- Stiffens the outside of a water-jacketed vacuum chamber, running from front to back. Ten stand on its sides, roof and floor.
- Datum: rear face of the door flange, x = 0; the jacket's outer face, height 0.
- The jacket is 5 mm stainless plate, 680 long, yielding at about 170 MPa. Water pushes it outward with up to 0.25 MPa.
- Three hoops, 5 thick and 40 high, already stand round the jacket at x = 140, 340 and 540. Where this part crosses, each has a notch 5.2 wide and 20.1 deep in its outer edge.
- Behind the chamber, a back rib 5 thick lies in line with this part. It fills x = 680 to 720, and its end is level with the jacket's outer face.
- Room-temperature air outside, cooled wall beneath.
- Quantity: 250 a year.

The hoops alone leave the jacket in long strips 195 wide, which would see 0.25 × 195² / (2 × 5²) = 190 MPa, over their yield. Ribs lengthwise cut these strips into near-squares, and the stress falls to 0.31 × 0.25 × 195² / 5² = 118 MPa.

Each rib is a strip of 5 mm 304L, 40 high like the hoops, so the outer edges finish level. It is laser-cut, since the slots then cost no extra set-up, and stitch-welded to the jacket in the same metal.

Three slots, 5.2 wide and 20.1 deep, open towards the jacket. The rib drops over the standing hoops into their notches. Together the two cuts are 0.2 deeper than the rib is high, so it sits on the jacket before it touches the bottom of a notch.

The length is 720, which is 40 more than the jacket. The extra piece covers the end of the back rib, and the two are welded into one frame round the corner.

The part in build123d (millimetres):

```python
"""Long rib."""

import math
from build123d import *

CUT = Mode.SUBTRACT
SHELL_L = 680
FLANGE_T = 70
RIB_H, RIB_T, RIB_PITCH, RIB_PLAY = 40, 5, 200, 0.2
SEAL_X = 943
SHELL_X = SEAL_X + FLANGE_T
HOOP_XS = [SHELL_X + SHELL_L / 2 + k * RIB_PITCH for k in (-1, 0, 1)]


def plate(xs, ys, t, holes=(), windows=(), slots=()):
    """A flat piece on z = 0, with holes (x, y, d), and windows and slots (x, y, length, width). Slots point at the origin; this rib uses none, as its three open slots are cut as windows."""
    with BuildPart() as piece:
        with BuildSketch():
            with Locations((xs[0], ys[0])):
                Rectangle(xs[1] - xs[0], ys[1] - ys[0], align=Align.MIN)
            for x, y, d in holes:
                with Locations((x, y)):
                    Circle(d / 2, mode=CUT)
            for x, y, length, width in windows:
                with Locations((x, y)):
                    Rectangle(length, width, mode=CUT)
            for x, y, length, width in slots:
                with Locations((x, y)):
                    SlotOverall(length, width, rotation=math.degrees(math.atan2(y, x)), mode=CUT)
        extrude(amount=t)
    return piece.part


RIB_SLOT = (RIB_T + RIB_PLAY, RIB_H + RIB_PLAY)  # about the rib's edge, so that it reaches half way in
length = SHELL_L + RIB_H

result = plate((0, length), (0, RIB_H), RIB_T, [], [(x - SHELL_X, 0, *RIB_SLOT) for x in HOOP_XS])
```
